This beam closes the front of a spray drone's square frame. Datum: middle of its front face, x along it, z up.

- A corner socket at each end has a tongue 18.7 mm thick and 53.7 mm high, from a shoulder at x = ±198.4 in to ±150. M6 screws enter it from the front at (±187, ±15) and (±159, ±21), and an upright 8 mm dowel at x = ±173, 13 mm behind the face.
- Beyond x = ±150 each socket's floor crosses the beam's rear side, up to z = -24.
- A tray lies at z = -30 and a deck at z = +30. Along the dowels' line, M4 screws come from the tray at x = ±55 and from the deck at ±42 and ±138. M5 screws for weighing cells come from below at ±88 and ±102.
- The nose takes M4 screws from behind at (±118, ±15).
- A cable in 9 mm grommets crosses at (72, 10).

A circuit board starts 27 mm behind the face. Yaw twists the beam with 160 N m. Outdoors, wet; 200 a year.

Twist decides the section. A closed rectangular tube, 60 × 25 × 3 mm, sees 160,000 / (2 × 22 × 57 × 3) = 21 MPa. An open channel of that size would see about 500 MPa. The tube also takes the sockets' tongues inside its ends, and its 60 mm height fills the space between tray and deck.

I saw it to 396 mm from 6061-T6 tube, notch it, drill it in a jig and anodise it. The notches remove the bottom of the rear wall beyond x = ±147, up to z = -23, which clears the sockets' floors by 1 mm. The dowel holes are reamed through both flanges.

Nobody can hold a nut inside, so the screws from tray, deck and weighing cells get 6 and 7 mm holes for blind rivet nuts. The nose's screws have their heads inside the tube: the front wall has 4.5 mm holes, and 9 mm holes in the rear wall let head and key through.

The part in CadQuery (millimetres):

```python
"""End beam."""

import cadquery as cq

SIDES = (-1, 1)
CLEAR = {3: 3.4, 4: 4.5, 5: 5.5, 6: 6.6, 8: 9.0}
RIVET_NUTS = {4: (6, 10), 5: (7, 13)}  # hole, length as set
ARM_Z = 685
FRAME, BEAM_L, BEAM_H, BEAM_W, BEAM_WALL = 243, 396, 60, 25, 3  # closed tubes: steering in yaw twists each with up to 160 N m
FLANGE_LINE = 230
BEAM_SCREWS = [(187, 15), (187, -15), (159, 21), (159, -21)]
DOWEL_X, DOWEL_D = 173, 8  # through both flanges of a beam and its wing: 4.8 kN at full thrust
WING_END = 150
CORNER_FLOOR = 6
TRAY_END_SCREWS = (-55, 55)
CELL_SCREWS = (88, 102)
NOSE_SCREWS = [(x, ARM_Z + z) for x in (-118, 118) for z in (-15, 15)]
PUMP_CABLE_X = 72
PUMP_CABLE_Z = 695
PUMP_CABLE_HOLE = 9
DECK_SCREWS = (-138, -42, 42, 138)


def screw_way(x, z, d):
    """A screw's hole in a beam's outer wall, and the way for its head and key through the inner one."""
    hole = cq.Workplane("XZ", origin=(x, 0, z - ARM_Z)).circle(CLEAR[d] / 2).extrude(-BEAM_WALL)
    way = cq.Workplane("XZ", origin=(x, BEAM_W, z - ARM_Z)).circle((2 * d + 1) / 2).extrude(BEAM_WALL)
    return hole.union(way)


FLANGE_IN = FRAME - FLANGE_LINE


def beam_notch(s):
    """Room in the inner wall for a corner socket's floor."""
    top = CORNER_FLOOR + 1 - BEAM_H / 2
    end, radius = WING_END - 3, 3.5
    return (
        cq.Workplane("XZ", origin=(0, BEAM_W, 0))
        .moveTo(s * end, -BEAM_H)
        .lineTo(s * end, top - radius)
        .tangentArcPoint((s * (end + radius), top), relative=False)
        .lineTo(s * BEAM_L, top)
        .lineTo(s * BEAM_L, -BEAM_H)
        .close()
        .extrude(BEAM_WALL + 0.2)
    )


def flange_holes(xs, z, d, depth):
    return (
        cq.Workplane("XY", origin=(0, FLANGE_IN, z))
        .pushPoints([(x, 0) for x in xs])
        .circle(d / 2)
        .extrude(depth)
    )


def make_end_beam():
    part = (
        cq.Workplane("YZ", origin=(-BEAM_L / 2, BEAM_W / 2, 0))
        .rect(BEAM_W, BEAM_H)
        .rect(BEAM_W - 2 * BEAM_WALL, BEAM_H - 2 * BEAM_WALL)
        .extrude(BEAM_L)
    )
    for s in SIDES:
        part = part.cut(beam_notch(s))

    part = part.cut(
        cq.Workplane("XZ")
        .pushPoints([(s * x, z) for x, z in BEAM_SCREWS for s in SIDES])
        .circle(CLEAR[6] / 2)
        .extrude(-BEAM_WALL)
    )
    part = part.cut(flange_holes([s * DOWEL_X for s in SIDES], -BEAM_H / 2, DOWEL_D, BEAM_H))
    part = part.cut(flange_holes([s * x for x in CELL_SCREWS for s in SIDES], -BEAM_H / 2, RIVET_NUTS[5][0], BEAM_WALL))
    part = part.cut(flange_holes(TRAY_END_SCREWS, -BEAM_H / 2, RIVET_NUTS[4][0], BEAM_WALL))

    for x, z in NOSE_SCREWS:
        part = part.cut(screw_way(x, z, 4))
    part = part.cut(
        cq.Workplane("XZ", origin=(PUMP_CABLE_X, 0, PUMP_CABLE_Z - ARM_Z))
        .circle(PUMP_CABLE_HOLE / 2)
        .extrude(-BEAM_W)
    )
    return part.cut(flange_holes(DECK_SCREWS, BEAM_H / 2, RIVET_NUTS[4][0], -BEAM_WALL))


result = make_end_beam()
```
